Needed: 100,000 a year of the pin that opens the gas cylinder in a soda maker. It passes out of a pressurised chamber to a lever above. Heights are from the cylinder valve's face.

- Below: the cylinder's own valve pin at -1. Leave 0.5 mm of free play, then push it 2.1 mm with 150 N.
- Chamber: 9 mm across, ceiling at +12, open below for assembly. The pin must not blow out at 115 bar.
- Guide: 4 mm bore from +12, then a 6.3 mm gland from +14.5 to +16.5, closed above by a spigot of the deck, with a 3.8 x 1.5 O-ring. The ring is slid on from the pin's top end.
- Deck: upper face at +21, bore 4.1 mm.
- A spring, 6.5 mm outside and 5.1 mm inside, stands on the deck and must lift the pin. Its upper end is at +29.5 and it pushes 9 to 16 N.
- Lever's underside: +32.5. Leave 0.3 mm. It presses with up to 300 N, and tilts by up to 7.4° as it does.
- Moist CO2.

The free play below and the gap above set the length at 32.7 mm. The pin is stainless 304, 3.9 mm across, so it slides in the 4 mm guide and gives the O-ring 20 % squeeze.

A 7 mm collar rests against the chamber's ceiling. It places the pin at rest and stops it from blowing out. The collar means that the pin goes in from below, so the spring needs a removable shoulder: a standard clip in a 3.2 mm groove. The tilted lever bears on the rim of the pin's flat top, 1.38 mm off the axis. With 300 N on it the groove sees 300 / 8.0 = 37 MPa of compression and up to 300 x 1.38 / 3.22 = 129 MPa of bending. That makes 166 MPa, and even annealed 304 yields only at about 205 MPa.

The O-ring has to go over the pin's top and cross that groove. The top therefore tapers at 20° over 1 mm, with rounded edges, and the groove's lower flank has a similar ramp, 0.6 mm long. The upper flank stays square, since the spring presses the clip against it.

Cold heading forms the collar and the tapered end with little waste. The groove and its ramp are turned afterwards.

The model, in CadQuery:

```python
"""Actuating pin, upright. Its lower end is at z = 0, which is 0.5 mm below the cylinder valve's face.

Constants that end in _Z are heights in the whole soda maker.
"""

import cadquery as cq
from math import cos, radians, sin, tan

WALL = 2.5
SEAM_Z = 10
BODY_H = 341.5
CHASSIS_T = 3
HAT_H = 43
LEVER_Z = 408.5
CHASSIS_Z = SEAM_Z + BODY_H + WALL
DECK_Z = CHASSIS_Z + HAT_H
FACE_AT = 18
CONNECTOR_H = 36
CHAMBER_TOP = 30
RAMP_L, RAMP_ANGLE, RAMP_EDGE = 1, 20, 0.3  # lead-in for the O-ring (ISO 3601-2) on the pin's top; the groove's ramp has the same angle
RAMP_RISE = RAMP_L * tan(radians(RAMP_ANGLE))
CONNECTOR_Z = DECK_Z - CHASSIS_T - CONNECTOR_H
VALVE_Z = CONNECTOR_Z + FACE_AT
PIN_D, PIN_CHAMFER, COLLAR_D, COLLAR_H, PIN_SPRING_L = 3.9, 0.4, 7, 1.5, 8.5
LASH = 0.3
CLIP_D = 3.2
CLIP_GROOVE = 0.65
GROOVE_RAMP = 0.6  # leads the O-ring over the groove's lower flank; the clip bears on the upper one
PIN_Z = VALVE_Z - 0.5
PIN_L, COLLAR_AT, CLIP_AT = LEVER_Z - LASH - PIN_Z, CONNECTOR_Z + CHAMBER_TOP - COLLAR_H - PIN_Z, DECK_Z + PIN_SPRING_L - PIN_Z


r = PIN_D / 2
ramp = radians(RAMP_ANGLE)
# distances from the ramp's corners to the ends of their roundings
low = RAMP_EDGE * tan(ramp / 2)
high = RAMP_EDGE * tan((radians(90) - ramp) / 2)

pin = (
    cq.Workplane("XZ")
    .polyline([
        (0, 0),
        (r - PIN_CHAMFER, 0),
        (r, PIN_CHAMFER),
        (r, COLLAR_AT),
        (COLLAR_D / 2, COLLAR_AT),
        (COLLAR_D / 2, COLLAR_AT + COLLAR_H),
        (r, COLLAR_AT + COLLAR_H),
        (r, CLIP_AT - GROOVE_RAMP),
        (r - GROOVE_RAMP * tan(ramp), CLIP_AT),
        (CLIP_D / 2, CLIP_AT),
        (CLIP_D / 2, CLIP_AT + CLIP_GROOVE),
        (r, CLIP_AT + CLIP_GROOVE),
    ])
    .lineTo(r, PIN_L - RAMP_L - low)
    .tangentArcPoint((r - low * sin(ramp), PIN_L - RAMP_L + low * cos(ramp)), relative=False)
    .lineTo(r - RAMP_RISE + high * sin(ramp), PIN_L - high * cos(ramp))
    .tangentArcPoint((r - RAMP_RISE - high, PIN_L), relative=False)
    .lineTo(0, PIN_L)
    .close()
    .revolve(360, (0, 0, 0), (0, 1, 0))
)

result = pin
```
